We need a static seal for the joint between two milled case parts of an outdoor servo, against rain, jets and dust from -20 to +50 °C. One goes in each servo, 1,000 a year.

Take the body's centre as datum. The joint is 61 x 30 mm. The upper part has a recess 0.8 mm deep, open to the outside along the edges, with its corners cut at 45 degrees from x = ±20.5 on the long sides. The lower part offers a flat wall 2.3 mm wide all round. M2.5 screws stand at (±28, ±12.5), outside the cut corners, and pull metal onto metal there.

At x = -18.5 a gear of 10.6 mm radius turns just above the joint, and the upper part's wall beside it is only 1.15 mm thick. Fitters will not look which end is which.

Silicone stays soft over the whole temperature range. I cut the outline by laser from 1 mm sheet, which needs no mould. In the 0.8 mm recess the sheet is squeezed by 20%.

The outside follows the recess 0.1 mm in from its edge, so it measures 60.8 x 29.8 mm, and turns in at 45 degrees before the screws. They stay outside the seal and need none of their own.

Along the sides the strip is 1.5 mm wide. Across the ends and cut corners I narrow it from inside to 1.05 mm. Its inner edge then lies 1.15 mm from the body's end, right under the thin wall's inner face, while the gear's teeth come no nearer than 1.4 mm. Only one end needs this, but I make both alike, so the gasket fits either way round. Corners are rounded to 1 mm.

The part in CadQuery (millimetres):

```python
"""Upper gasket."""

import math
import cadquery as cq

LENGTH = 61
WIDTH = 30
X_OUT = -18.5  # output axis
UPPER_FLAT = 20.5
GASKET_T = 1
GASKET_EDGE = 0.1
GASKET_W = 1.5
OUT_ROOM_R = 10.85
END_WALL = LENGTH / 2 + X_OUT - OUT_ROOM_R  # beside the output gear; the upper gasket reaches no further in


def octagon(flat, inset=0):
    """The body's outline with its corners cut at 45 degrees from x = flat, moved in by inset."""
    return (
        cq.Workplane("XY")
        .rect(LENGTH - 2 * inset, WIDTH - 2 * inset)
        .extrude(GASKET_T)
        .edges("|Z")
        .chamfer(LENGTH / 2 - flat - inset * (2 - math.sqrt(2)))
    )


def upper_gasket():
    """Narrower across its ends and corners, clear of the output gear; both ends are alike, so that it goes in either way round."""
    window = (
        octagon(UPPER_FLAT, END_WALL)
        .intersect(
            cq.Workplane("XY")
            .rect(LENGTH, WIDTH - 2 * (GASKET_EDGE + GASKET_W))
            .extrude(GASKET_T)
        )
        .edges("|Z")
        .fillet(1)
    )
    return octagon(UPPER_FLAT, GASKET_EDGE).edges("|Z").fillet(1).cut(window)


result = upper_gasket()
```
